Chips sometimes fall from a spectrometer's sample holder into the vacuum pump below it, whose blades turn at 90,000 rpm. Please design the screen for the pump's mouth: nothing over 2 mm wide may get through.

It rests on a shoulder with a 65 mm opening; heights count from there. The bore above the shoulder is 69 mm up to 5.4 mm, and the flange's centring ring may start at 6 mm. The flange's face is at 10.5 mm. In the middle a fixed post, 14 mm across, rises to as much as 2.7 mm.

Operators push the screen in and pull it out by hand for washing, and it must stay put in between. We estimate 65 L/s of nitrogen for the bare pump and need 50 with the screen. It works in high vacuum and is baked at 100 °C. Yearly need: 3,000.

Stopping chips calls for small holes, and pumping speed for many of them. The dome has 1.5 mm holes at 1.9 mm pitch, which leaves webs of 0.4 mm, as wide as the sheet is thick. The open share there is (0.785 x 1.5²)/(0.866 x 1.9²) = 57%. I estimate a loss of 9 L/s, still to be tested. A thin sliver can pass endwise.

A flat sheet would hit the post. The dome rises 3.5 mm and clears the post at its highest by 0.6 mm.

The blank is cut flat from stainless 304 and pressed into a shallow cup. Its 5.4 mm wall is slit into 24 fingers that flare to 69.16 mm, so each springs in by 0.08 mm and grips the bore without any fastener. Cross slots at the foot of the slits leave each finger a neck 2 mm wide, which makes it soft enough for a push fit by hand. The slots are 1.2 mm wide but 6.6 mm long, so a flat chip could slip into them. The shoulder lies under all but 0.2 mm of their width and stops it.

A plain strip, about 34 x 6 mm, lies across the dome's middle.

Without a tab the screen couldn't be pulled out by hand: its rim lies against the bore, and nothing else on it stands up to be gripped. So a pull tab stands on the plain strip: an angle of the same 0.4 mm sheet, 20 mm long at its foot and 6 mm high, with rounded corners. Its top is at 9.9 mm, 0.6 mm below the flange's face, and in the middle, clear of the centring ring.

The tab's 5 mm foot is spot-welded to the strip and covers no holes. It is pressed to the dome's curve, as a straight one would stand off by 10²/(2 x 150) = 0.3 mm at its ends. Water can stay under it after washing, so the screen must be dried warm before it goes back.

I estimate that each finger presses on the bore with 2 N. At a friction of 0.5 the pull is 24 x 2 x 0.5 = 24 N, for which finger and thumb must pinch the tab with about 24/(2 x 0.4) = 30 N.

CAD program (CadQuery, mm):

```python
"""Inlet screen."""

from math import cos, hypot, radians, sin, sqrt
import cadquery as cq

SCREEN_SEAT_D, SCREEN_FOOT_D, SCREEN_RIM_D, FINGERS = 69, 68.4, 69.16, 24
SLIT_W, SLIT_FROM, SLIT_HEAD_L, SLIT_HEAD_W = 0.6, 32.9, 6.6, 1.2
SCREEN_H = 5.4
SCREEN_T = 0.4
SCREEN_BEND_R = 1.2
DOME_R, DOME_H, MESH_D, MESH_PITCH, MESH_FIELD_D, STRIP_L, STRIP_W = 150, 3.5, 1.5, 1.9, 62.3, 34, 7
FINGER_HOLES, WALL_HOLE_D, WALL_STEP, WALL_ROWS = 4, 1.3, 3.2, (2.4, 4.2)
TAB_L, TAB_W, TAB_H, TAB_BEND_R, TAB_CORNER_R = 20, 5, 6, 0.4, 2


def port(angle, radius, z):
    """A plane on the screen's wall: z outward, y up."""
    x, y = cos(radians(angle)), sin(radians(angle))
    return cq.Plane(origin=(x * radius, y * radius, z), xDir=(-y, x, 0), normal=(x, y, 0))


def screen_room(inset, height=SCREEN_H):
    """What the screen's lower face (inset 0) or upper face (inset SCREEN_T) encloses."""
    flare = (SCREEN_RIM_D - SCREEN_FOOT_D) / 2 / SCREEN_H
    r, dome_foot = SCREEN_FOOT_D / 2 - inset * hypot(1, flare), (sqrt(DOME_H * (2 * (DOME_R + inset) - DOME_H)), inset)
    mid_x = dome_foot[0] / 2
    dome_mid = (mid_x, sqrt((DOME_R + inset) ** 2 - mid_x ** 2) + DOME_H - DOME_R)
    return (
        cq.Workplane("XZ")
        .polyline([dome_foot, (r + flare * inset, inset), (r + flare * height, height), (0, height), (0, DOME_H + inset)])
        .threePointArc(dome_mid, dome_foot)
        .close()
        .revolve(360, (0, 0, 0), (0, 1, 0))
        .faces("<Z")
        .edges(cq.selectors.RadiusNthSelector(-1))
        .fillet(SCREEN_BEND_R + SCREEN_T - inset)
    )


def mesh_spots():
    """Staggered holes over the dome, less a plain strip across its middle."""
    reach = range(-int(MESH_FIELD_D / MESH_PITCH), int(MESH_FIELD_D / MESH_PITCH))
    spots = [(i * MESH_PITCH * sqrt(3) / 2, (j + i % 2 / 2) * MESH_PITCH) for i in reach for j in reach]
    return [(x, y) for x, y in spots if hypot(x, y) < MESH_FIELD_D / 2 and (abs(x) > STRIP_L / 2 or abs(y) > STRIP_W / 2)]


def wall_spots():
    angles = [(finger + 0.5) * 360 / FINGERS + (k - (FINGER_HOLES - 1) / 2) * WALL_STEP for finger in range(FINGERS) for k in range(FINGER_HOLES)]
    return [port(angle, SCREEN_SEAT_D / 2, z).location for z in WALL_ROWS for angle in angles]


def pull_tab():
    """An angle on the plain strip, curved like the dome; its foot is drawn half a sheet deep into the dome, as welded."""
    centre_z, turn = DOME_H - DOME_R, TAB_L / radians(DOME_R)  # turn in degrees
    return (
        cq.Workplane("YZ", origin=(0, 0, centre_z))
        .moveTo(-TAB_W / 2, DOME_R + SCREEN_T / 2)
        .hLineTo(TAB_W / 2 - SCREEN_T - TAB_BEND_R)
        .tangentArcPoint((SCREEN_T + TAB_BEND_R, SCREEN_T + TAB_BEND_R))
        .vLineTo(DOME_R + SCREEN_T + TAB_H)
        .hLine(-SCREEN_T)
        .vLineTo(DOME_R + 2 * SCREEN_T + TAB_BEND_R)
        .tangentArcPoint((-TAB_BEND_R, -TAB_BEND_R))
        .hLineTo(-TAB_W / 2)
        .close()
        .revolve(turn, (0, 0, 0), (1, 0, 0))
        .rotate((0, 0, centre_z), (0, 1, centre_z), -turn / 2)
        .edges("|Y")
        .edges(">Z")
        .fillet(TAB_CORNER_R)
    )


normals = [cq.Vector(x, y, sqrt(DOME_R ** 2 - x ** 2 - y ** 2)) for x, y in mesh_spots()]
on_dome = [cq.Plane(origin=normal + cq.Vector(0, 0, DOME_H - DOME_R), normal=normal).location for normal in normals]

slits = (
    cq.Workplane("XY")
    .polarArray(SLIT_FROM, 0, 360, FINGERS)
    .rect(SCREEN_H, SLIT_W, centered=(False, True))
    .extrude(SCREEN_H)
)
slit_heads = (
    cq.Workplane("XY")
    .polarArray(SLIT_FROM, 0, 360, FINGERS)
    .slot2D(SLIT_HEAD_L, SLIT_HEAD_W, 90)
    .extrude(SCREEN_H)
)
wall_holes = cq.Workplane("XY").pushPoints(wall_spots()).cylinder(4 * SCREEN_T, WALL_HOLE_D / 2, combine=False)
mesh_holes = cq.Workplane("XY").pushPoints(on_dome).cylinder(4 * SCREEN_T, MESH_D / 2, combine=False)

result = (
    screen_room(0)
    .cut(screen_room(SCREEN_T))
    .union(pull_tab())
    .cut(slits)
    .cut(slit_heads)
    .cut(wall_holes)
    .cut(mesh_holes)
)
```
